Each shoulder and elbow drive turns the next link through this part: 1,000 a year, with 204 N m peak in torque or bending. Datum: the moving seam, positive into the drive.

- Drive hub: its face, with a high-friction shim (0.5) on it, is at 8.35 mm. Eight M5×30 screws on a 40 mm circle; a 3 mm dowel at radius 20.5.
- Main bearing: inner ring of 50 mm bore, from 6.5 mm.
- A hardened sealing ring, 50 mm bore, from −0.5 to 6.2 mm, must sit tight.
- Link: socket of 90 mm bore from −2 to −16 mm, open to 74 mm behind its floor. Twenty radial M4 screws at −9 mm; a 3 mm dowel at radius 40, at the same angle as the hub's. Each dowel lies midway between two screws.
- A rubber seal grips a 90 mm diameter between −2 and −0.8 mm.
- Cables pass in a bush of 20 mm outside diameter.

The socket end gets wet.

Everything here is round and coaxial, so it is turned in one piece, then drilled. I choose 7075-T6 because short M4 threads carry the link. Bare, it would corrode round the steel screws where the socket gets wet, so after machining it gets a chromium(III) conversion coat all over, threads included; at under 1 µm this leaves the fits as they are.

The large end is a 90 mm spigot, 0.04 mm under size, that fills the socket and runs on to carry the rubber seal. Its 2.1 mm tip chamfer leads it in and squeezes an O-ring. The twenty threads are 7.5 mm deep and blind. They lie at −8.9 mm, 0.1 mm short of the link's holes, so the countersunk screws pull the spigot onto the floor.

The nose steps from a press seat of 50.06 mm for the hardened ring to a 49.96 mm pilot that slips into the bearing. At peak each M5 must pass 204 / (8 × 0.020) = 1.3 kN, which with the shim's friction takes only 2.6 kN of preload. A recess of 52 mm, 4 mm deep, takes most of the screw heads' height; the rest stands in the link's opening.

The part in CadQuery (millimetres):

```python
"""Large output flange, of 7075-T6 with a chromium(III) conversion coat all over; the sizes hold with the coat on."""

import math
import cadquery as cq

SLIP = 0.04  # off a spigot's diameter
TRACK_PRESS = 0.06
FRICTION_SHIM = 0.15  # on both faces of the hub, whose screws alone would slip
LEAD = 0.5  # lead-in chamfer
EDGE = 0.3  # broken edge
SEAL_GAP = 2  # at a moving seam
O_RING = 1.5
GLAND = 1.4  # the chamfer that squeezes an O-ring by 18 %, in cords
DRAW = 0.1  # a socket's countersinks lie so much deeper than the spigot's threads, and draw the spigot down on the floor
DOWEL = 3
DOWEL_LENGTH = 8
PITCH = 0.7  # M4
CLEAR = 5.5  # M5

CASE_FRONT = 0.5
PILOT = 2  # of the flange in the inner ring

# z runs from the moving seam into the drive; x points to this part's two dowels.
spigot_d = 90
spigot_length = 14
neck_bore = 74
flange_recess = (52, 4)  # diameter, depth
main_bearing_bore = 50
output_seal_width = 5
tube_d = 20
flange_count, flange_circle, flange_first = 8, 40, 22.5
radial_d, radial_count = 4, 20
dowel_r = 20.5

bearing_z = CASE_FRONT + output_seal_width + 1
seat_z = flange_recess[1] - SEAL_GAP - spigot_length
nose_z = bearing_z + PILOT - FRICTION_SHIM


def blind_hole(d, depth, core_d, extra):
    """A cutter with its mouth at the origin; z points out of the metal. The drill goes deeper than the thread or the reamed bore."""
    r, core, deep = d / 2, core_d / 2, depth + extra
    point = -deep - core * math.tan(math.radians(20))
    return (
        cq.Workplane("XZ")
        .polyline([(0, 0.2), (r, 0.2), (r, -depth), (core, -depth), (core, -deep), (0, point)])
        .close()
        .revolve(360, (0, 0, 0), (0, 1, 0))
    )


# From the face seal's seat inward: the seat of the shaft seal's track, the pilot in the inner ring, and the seat of the cables' bush.
r = (spigot_d - SLIP) / 2
seat = (main_bearing_bore + TRACK_PRESS) / 2
pilot = (main_bearing_bore - SLIP) / 2
bore = tube_d / 2
recess = flange_recess[0] / 2
tip = -spigot_length - SEAL_GAP
gland = GLAND * O_RING  # the corner whose chamfer leads the spigot in and is the O-ring's gland

piece = (
    cq.Workplane("XZ")
    .polyline([
        (r, -CASE_FRONT - EDGE), (r - EDGE, -CASE_FRONT),
        (seat, -CASE_FRONT), (seat, bearing_z - 1.5),
        (pilot, bearing_z - 0.5),
        (pilot, nose_z - EDGE), (pilot - EDGE, nose_z),
        (bore + EDGE, nose_z), (bore, nose_z - EDGE),
        (bore, seat_z + LEAD), (bore + LEAD, seat_z),
        (recess, seat_z),
        (recess, tip + 1), (recess + 1, tip),
        (r - gland, tip), (r, tip + gland),
    ])
    .close()
    .revolve(360, (0, 0, 0), (0, 1, 0))
)

# hub screws
piece = piece.cut(
    cq.Workplane("XY")
    .workplane(offset=seat_z)
    .polarArray(flange_circle / 2, flange_first, 360, flange_count)
    .circle(CLEAR / 2)
    .extrude(nose_z - seat_z)
)

# hub dowel
hub_dowel = blind_hole(DOWEL, DOWEL_LENGTH / 2 + 0.5, DOWEL - 0.2, 0.5)
piece = piece.cut(hub_dowel.translate((dowel_r, 0, nose_z)))

# radial screws: a full ring, with the dowel midway between two of them.
# The threads are blind, since they lie outside the O-ring.
radial_screw = (
    blind_hole(radial_d, 7.5, radial_d - PITCH, 3 * PITCH)
    .rotate((0, 0, 0), (0, 1, 0), 90)
    .translate((spigot_d / 2, 0, DRAW - spigot_length / 2 - SEAL_GAP))
)
for k in range(radial_count):
    piece = piece.cut(radial_screw.rotate((0, 0, 0), (0, 0, 1), (k + 0.5) * 360 / radial_count))

# seam dowel, inside the O-ring; a link fits one way only
seam_dowel = blind_hole(DOWEL, DOWEL_LENGTH / 2, DOWEL - 0.2, 0.5).rotate((0, 0, 0), (1, 0, 0), 180)
piece = piece.cut(seam_dowel.translate((neck_bore / 2 + DOWEL, 0, tip)))

result = piece
```
